Between a stepper motor and the block below it, this piece lines up the motor with a belt pulley's shaft. Heights count from the block's top face, on the common axis. The block has a 36 mm bore and four M4 threads at 24.5 mm radius, on the two centre lines. The motor is a NEMA 23: 57 mm square, 38.1 mm pilot 1.6 high, four M4 on a 47.14 mm square. Its face must lie 12 mm up.

The shaft's upper bearing, 12 × 21 × 5, sits from 11.5 to 6.5 mm down, carries 146 N sideways and must also hold the shaft endways. A 26 mm coupling turns from 3.5 mm down to 10 mm up. The pulley's upper flange turns 13.5 mm down. The yearly number is 600.

What matters is that three round seats share one axis: motor pilot, bearing and spigot. I mill the piece from 6061. The first two open upward and are cut in one set-up; the spigot points down and is cut in a second, centred on the bearing's seat.

The plate is 60 mm square and 12 mm thick. Its 35.94 mm spigot reaches 12.5 mm into the block and stops 1 mm above the pulley's flange. The bearing presses into 20.99 mm from above, onto a 1 mm lip with an 18.5 mm bore, and a snap ring in a 22 mm groove locks it, so it holds the shaft endways.

Above it a 29 mm bore gives the coupling 1.5 mm all round, and a 38.14 mm recess takes the pilot. The flange's own M4 heads are sunk 4.4 mm, so the motor sits flat over them. The motor's screws go into threads in the plate, and the motor comes off without disturbing the shaft.

The part in OpenSCAD (millimetres):

```openscad
// Motor flange. The NEMA 23 seat and the upper bearing's seat open upward; the spigot centres both in the drive block.
// z = 0 is the block's underside; its top face, from which the heights count, lies at z = 56.

$fn = 96;

CLEARANCE = 4.5;  // M4
HEAD_ROOM = 7.5;  // counterbore for ISO 4762, M4
PRESS = 0.02;
LEAD_IN = 0.5;  // chamfer of the spigot's end
BEARING = [12, 21, 5];  // 6801: bore, outer diameter, width
SHOULDER = 18.5;  // the bore behind the outer ring
HEIGHT = 56;
CHAMBER_D = 36;
UPPER_BEARING_Z = 44.5;  // it locates the shaft, between a shoulder and a snap ring
SPIGOT_Z = 43.5;
SNAP_RING_DS = [19, 22];
SNAP_GROOVE = 1.1;
COUPLING_D = 26;
SHAFT_HEAD_Z = [52.5, 55];
MOTOR_HOLES = 47.14;
MOTOR_PILOT_D = 38.1;
ADAPTER_W = 60;
ADAPTER_T = 12;
ADAPTER_CORNER = 7.5;
ADAPTER_SCREW_R = 24.5;
ADAPTER_SINK = 4.4;
SPIGOT_D = CHAMBER_D - 0.06;
PILOT_SEAT_D = MOTOR_PILOT_D + 0.04;
PILOT_SINK = 3;
HUB_ROOM_D = COUPLING_D + 3;
HUB_ROOM_Z = SHAFT_HEAD_Z[0] - 0.5;
MOTOR_Z = HEIGHT + ADAPTER_T;
MOTOR_SCREWS = [for (i = [-1, 1], j = [-1, 1]) [i * MOTOR_HOLES / 2, j * MOTOR_HOLES / 2]];
ADAPTER_SCREWS = [[ADAPTER_SCREW_R, 0], [0, ADAPTER_SCREW_R], [-ADAPTER_SCREW_R, 0], [0, -ADAPTER_SCREW_R]];
EPS = 0.01;

// Holes that enter at height z and run down; counterbore is [diameter, depth].
module holes(places, z, d, depth, counterbore = undef) {
    for (at = places) translate([at[0], at[1], z]) {
        translate([0, 0, -depth]) cylinder(d = d, h = depth + EPS);
        if (!is_undef(counterbore))
            translate([0, 0, -counterbore[1]]) cylinder(d = counterbore[0], h = counterbore[1] + EPS);
    }
}

module motor_outline(width, corner) {
    half = width / 2;
    polygon([
        [half - corner, -half], [half, corner - half], [half, half - corner], [half - corner, half],
        [corner - half, half], [-half, half - corner], [-half, corner - half], [corner - half, -half]
    ]);
}

module spigot() {
    translate([0, 0, SPIGOT_Z]) {
        cylinder(d1 = SPIGOT_D - 2 * LEAD_IN, d2 = SPIGOT_D, h = LEAD_IN);
        translate([0, 0, LEAD_IN]) cylinder(d = SPIGOT_D, h = HEIGHT - SPIGOT_Z - LEAD_IN + EPS);
    }
}

difference() {
    union() {
        translate([0, 0, HEIGHT]) linear_extrude(ADAPTER_T) motor_outline(ADAPTER_W, ADAPTER_CORNER);
        spigot();
    }
    holes([[0, 0]], MOTOR_Z, HUB_ROOM_D, MOTOR_Z - HUB_ROOM_Z, counterbore = [PILOT_SEAT_D, PILOT_SINK]);
    holes([[0, 0]], HUB_ROOM_Z, SHOULDER, HUB_ROOM_Z - SPIGOT_Z + EPS,
          counterbore = [BEARING[1] - PRESS / 2, HUB_ROOM_Z - UPPER_BEARING_Z]);
    translate([0, 0, UPPER_BEARING_Z + BEARING[2]]) cylinder(d = SNAP_RING_DS[1], h = SNAP_GROOVE);
    holes(MOTOR_SCREWS, MOTOR_Z, 4, ADAPTER_T + EPS);
    holes(ADAPTER_SCREWS, MOTOR_Z, CLEARANCE, ADAPTER_T + EPS, counterbore = [HEAD_ROOM, ADAPTER_SINK]);
}
```
